Each rear pivot of a folding machine's clamping beam must slide 25 mm rearward and stay where it is set. The saddle guides it and passes its load to the frame.

Datum: the pivot's axis in its front position.
- The pivot is a nut with a block 62 mm square and 74 mm over its rounded corners. An M30 × 2 screw moves it.
- The screw goes in from the front. Its 44 mm head bears on the saddle's front face through a washer and brings 45 kN rearward; a collar holds it at the rear. The screw's plain lengths suit the saddle.
- The nut presses down with 32 kN.
- The seat is a side plate's top edge, 25 mm thick and 50 mm below the axis. It runs from 133 mm in front, where a shoulder rises, to 130 mm behind.
- Beam cheeks pass on both sides, 45 mm apart.
- The beam's underside is 50 mm above the axis and rocks 10 degrees, front end up.
- 300 a year.

This is a block with a window for the nut. It is 44 mm wide, which leaves 0.5 mm to each cheek. The window is 62 mm high and 87 mm long, so its ends stop the nut after 25 mm. Its 10 mm corner radii clear the nut's rounded corners.

The front bore is 32 mm, so the M30 thread passes through it and a plain neck can run in it. The rear bore is 22 mm. The front wall takes the thrust and is 52 mm thick; the rear wall is 39 mm.

Two 12 mm dowels carry the 45 kN into the side plate, at 45,000 / (2 × 113) = 199 MPa in shear, which hardened pins bear. An M12 screw through each 18 mm toe holds the saddle down.

The top is 43 mm above the axis and slopes to 22 mm at the rear, because the beam's tail dips there as the front rises. The gap stays about 1 mm at its closest.

C45 suits the sliding sole. The block is flame cut and milled all over.

The part in CadQuery (millimetres):

```python
"""Saddle."""

import cadquery as cq

SETBACK = 25
PIN_TIGHT = 0.02  # off the hole that grips a dowel pin
SEAT_Z = 860
END_T = 45
PIVOT_Z = 910
BLOCK_W = 62
BLOCK_SLOT_R = 10
SADDLE_W, SADDLE_FRONT, SADDLE_REAR, SADDLE_TOES, SADDLE_SCREWS, TOE_T = END_T - 1, -83, 95, (-123, 130), (-108, 115), 18
SADDLE_DOWELS, DOWEL_D, DOWEL_L = (-55, 78), 12, 40
SETBACK_SEATS = (32, 22)
SETBACK_STEP = 60
CLEAR = {4: 4.5, 5: 5.5, 6: 6.6, 8: 9, 10: 11, 12: 13.5, 16: 18}

w, low = SADDLE_W / 2, SEAT_Z - PIVOT_Z
toe = low + TOE_T

body = (
    cq.Workplane("YZ")
    .polyline([
        (SADDLE_TOES[0], low),
        (SADDLE_TOES[1], low),
        (SADDLE_TOES[1], toe),
        (SADDLE_REAR, toe),
        (SADDLE_REAR, 22),
        (38, 43),
        (SADDLE_FRONT, 43),
        (SADDLE_FRONT, toe),
        (SADDLE_TOES[0], toe),
    ])
    .close()
    .extrude(w, both=True)
    .edges(cq.selectors.NearestToPointSelector((0, SADDLE_REAR, toe)))
    .fillet(10)
    .edges(cq.selectors.NearestToPointSelector((0, SADDLE_FRONT, toe)))
    .fillet(10)
)

block_slot = (
    cq.Workplane("YZ")
    .center(SETBACK / 2, 0)
    .rect(BLOCK_W + SETBACK, BLOCK_W)
    .extrude(w, both=True)
    .edges("|X")
    .fillet(BLOCK_SLOT_R)
)

front_seat = (
    cq.Workplane("XZ", origin=(0, SADDLE_FRONT, 0))
    .circle(SETBACK_SEATS[0] / 2)
    .extrude(-(SETBACK_STEP - SADDLE_FRONT))
)
rear_seat = (
    cq.Workplane("XZ", origin=(0, SADDLE_REAR, 0))
    .circle(SETBACK_SEATS[1] / 2)
    .extrude(SADDLE_REAR - SETBACK_STEP)
)

screws = (
    cq.Workplane("XY", origin=(0, 0, low))
    .pushPoints([(0, y) for y in SADDLE_SCREWS])
    .circle(CLEAR[12] / 2)
    .extrude(TOE_T)
)

dowel_d, dowel_depth = DOWEL_D - PIN_TIGHT, DOWEL_L / 2 + 2
dowel_hole = (
    cq.Workplane("XZ")
    .polyline([(0, 0), (dowel_d / 2, 0), (dowel_d / 2, dowel_depth), (0, dowel_depth + 0.3 * dowel_d)])
    .close()
    .revolve(360, (0, 0), (0, 1))
)

result = body.cut(block_slot).cut(front_seat).cut(rear_seat).cut(screws)
for y in SADDLE_DOWELS:
    result = result.cut(dowel_hole.translate((0, y, low)))  # the dowels take the folding thrust
```
